Needed at 20,000 a year: the pinion that drives a servo's output gear, with 541 N on its teeth at stall and about 150 rpm when running free. The output gear has module 0.5, 51 teeth, 20°, a shift of −0.4 and a 5.5 mm face, and lies 17.75 mm away; the pinion turns in grease on a fixed, hardened 2.99 mm pin between thrust faces 9.2 mm apart. Counted from the lower end of the output gear's teeth, a hardened steel wheel 2.8 mm thick sits on the pinion from 6.2 to 9 mm and must drive it with 3.0 N·m, through a hole that can be broached to any form but not ground after hardening.

At 17.75 mm centres the 51-tooth gear needs a mate of 20 teeth, here with a shift of +0.4. The flanks see 190 × 2.5 × √(541 / (5.5 × 10) × 1.39) ≈ 1,760 MPa at stall, which calls for case-hardened 16MnCr5.

The teeth are hobbed right through, then turned down to 10.3 mm over 2.8 mm at one end. This spigot enters a hole of the same toothed form in the wheel. The hole cannot be ground, so its grip will scatter, but the flanks carry the 3.0 N·m at roughly 30 MPa and need no grip.

Full teeth run for 6.2 mm, so they cover the 5.5 mm face with some to spare. The whole is 9 mm long and has 0.1 mm of end play at each face. The bore is 3.02 mm, 0.03 mm over the pin: room for grease, yet little free play at the output.

The model, in FreeCAD:

```python
"""Third pinion, drawn upside down: z = 0 is the spigot's end, which in the servo lies 9 mm above the lower end of the output gear's teeth."""

import math

import FreeCAD as App
import Part
from FreeCAD import Vector


class Teeth:
    def __init__(self, module, count, shift, backlash=0.025, angle=20):  # each tooth is thinned by its backlash
        self.module = module
        self.count = count
        self.shift = shift
        self.backlash = backlash
        self.angle = angle


LEAD_IN = 0.3
THIRD_PINION = Teeth(0.5, 20, 0.4)
TOOTH_BREAK = 0.15
GEAR_GAP = 0.7
PIN_D = 2.99
GEAR_PLAY = 0.03
GEAR_BORE = PIN_D + GEAR_PLAY
THIRD_SPIGOT_D = 10.3
FIRST_Z, FIRST_FACE, SECOND_FACE, OUTPUT_FACE, THIRD_FACE = 37.1, 1.5, 2, 5.5, 2.8  # the wheels, from the lowest up
SECOND_Z = FIRST_Z + FIRST_FACE + GEAR_GAP
OUTPUT_Z = SECOND_Z + SECOND_FACE + GEAR_GAP
THIRD_WHEEL_Z = OUTPUT_Z + OUTPUT_FACE + GEAR_GAP
GEARS_TOP_Z = THIRD_WHEEL_Z + THIRD_FACE
THIRD_PINION_H = GEARS_TOP_Z - OUTPUT_Z


def tip_d(teeth):
    return teeth.module * (teeth.count + 2 + 2 * teeth.shift)


def root_d(teeth):
    return teeth.module * (teeth.count - 2.5 + 2 * teeth.shift)


def polar(radius, angle):
    return Vector(radius * math.cos(angle), radius * math.sin(angle), 0)


def half_tooth(teeth, radius):
    """Half the angle that an involute tooth spans at a radius."""
    pressure, pitch_r = math.radians(teeth.angle), teeth.module * teeth.count / 2
    thickness = teeth.module * (math.pi / 2 + 2 * teeth.shift * math.tan(pressure)) - teeth.backlash
    local = math.acos(min(1, pitch_r * math.cos(pressure) / radius))
    return thickness / (2 * pitch_r) + math.tan(pressure) - pressure - math.tan(local) + local


def toothed(teeth, outside_d):
    """Outline of involute teeth with round roots, one tooth on +X."""
    tip, root = outside_d / 2, root_d(teeth) / 2
    foot, pitch = root + 0.2 * teeth.module, 2 * math.pi / teeth.count
    flank = [(r, half_tooth(teeth, r)) for r in (foot, (foot + tip) / 2, tip)]
    rising, falling = [polar(r, -half) for r, half in flank], [polar(r, half) for r, half in reversed(flank)]
    tooth = [
        Part.Arc(*rising).toShape(),
        Part.Arc(rising[-1], Vector(tip, 0, 0), falling[0]).toShape(),
        Part.Arc(*falling).toShape(),
        Part.Arc(falling[-1], polar(root, pitch / 2), polar(foot, pitch - flank[0][1])).toShape(),
    ]
    return Part.Face(Part.Wire([edge.rotated(Vector(0, 0, 0), Vector(0, 0, 1), 360 * k / teeth.count)
                                for k in range(teeth.count) for edge in tooth]))


def half_section(corners):
    """A turned piece's half section in XZ, from (diameter, height) corners."""
    points = [Vector(d / 2, 0, z) for d, z in corners]
    return Part.Face(Part.makePolygon(points + points[:1]))


def pinion_blank(teeth, height, spigot_d, spigot_h):
    """A pinion with its spigot downward."""
    tip = tip_d(teeth)
    return [(GEAR_BORE, 0), (spigot_d - 2 * LEAD_IN, 0), (spigot_d, LEAD_IN), (spigot_d, spigot_h), (tip, spigot_h),
            (tip, height - TOOTH_BREAK), (tip - 2 * TOOTH_BREAK, height), (GEAR_BORE, height)]


teeth = THIRD_PINION
blank = pinion_blank(THIRD_PINION, THIRD_PINION_H, THIRD_SPIGOT_D, THIRD_FACE)

height = max(z for _, z in blank)
# the section stands in a tooth gap, so that the seam of the turned faces crosses no tooth
section = half_section(blank).rotated(Vector(0, 0, 0), Vector(0, 0, 1), 180 / teeth.count)
turned = section.revolve(Vector(0, 0, 0), Vector(0, 0, 1), 360)
result = turned.common(toothed(teeth, tip_d(teeth) + TOOTH_BREAK / 2).extrude(Vector(0, 0, height)))
Part.show(result)
```
